- A lifting column stands on this piece inside a sheet-steel pedestal.
- Datum: the column's axis and its lower face, 390 above the floor.
- Column: 120 x 160 outside, with M8 threads in its lower face at (±52.5, ±72.5). The screws come from below.
- Plug: 20 across, on the axis. It is pushed in by hand from below.
- Pedestal: two folded halves, 123 x 163 inside with 6 mm inner bend radii. The width may come out 0.5 small; the depth is set as the halves close.
- Load: the column's weight and load, and a fore-and-aft moment of about 750 N m.
- Dry indoors.
- Yearly number: 150.

The moment pulls on one pair of screws, 145 mm from the other: 750 / 0.145 / 2 is 2.6 kN a screw. Each screw stands only 8.9 mm from the front or rear edge, where the plate is welded to the pedestal, so bending is slight. A plate 10 mm thick in S235 is ample and stays flat enough as a seat.

It is laser-cut, 122.2 x 162.8. The 0.8 in width covers the folding tolerance. The depth needs only 0.2, because the halves close on the plate. Corners of 6 mm radius follow the bends. Four 9 mm holes pass the M8 screws, and a 50 mm hole in the middle leaves room for fingers round the plug. The welds lie on the underside, between the screw heads: above, the column stands only 1.5 mm from the pedestal's walls, and a bead there would keep it off its seat. After welding, it is powder-coated with the pedestal.

The part in FreeCAD (millimetres):

```python
"""Pedestal deck. The origin is on its underside, 10 below the column's lower face."""

import FreeCAD as App
import Part
from FreeCAD import Vector


def corners(x, y):
    return [(x, y), (-x, y), (-x, -y), (x, -y)]


CLEAR = {3: 3.4, 4: 4.5, 5: 5.5, 6: 6.6, 8: 9, 10: 11}
PEDESTAL_W = 129
PEDESTAL_D = 169
PEDESTAL_T = 3
PEDESTAL_BEND = 6
PLATE_T = 10
PEDESTAL_PLAY = 0.8  # of the deck between the folded sides, both gaps together
OUTER_PORTS = corners(52.5, 72.5)


def holes(points, d):
    """Cylinders for round holes through the plate."""
    return [Part.makeCylinder(d / 2, PLATE_T + 2, Vector(x, y, -1)) for x, y in points]


PEDESTAL_ROOM = (PEDESTAL_W - 2 * PEDESTAL_T - PEDESTAL_PLAY, PEDESTAL_D - 2 * PEDESTAL_T - 0.2, PEDESTAL_BEND)

width, depth, radius = PEDESTAL_ROOM
deck = Part.makeBox(width, depth, PLATE_T, Vector(-width / 2, -depth / 2, 0))
deck = deck.makeFillet(radius, [e for e in deck.Edges if e.BoundBox.ZLength > PLATE_T / 2])
deck = deck.cut(
    holes([(0, 0)], 50)  # the column's plug
    + holes(OUTER_PORTS, CLEAR[8])
)

result = deck
Part.show(result)
```
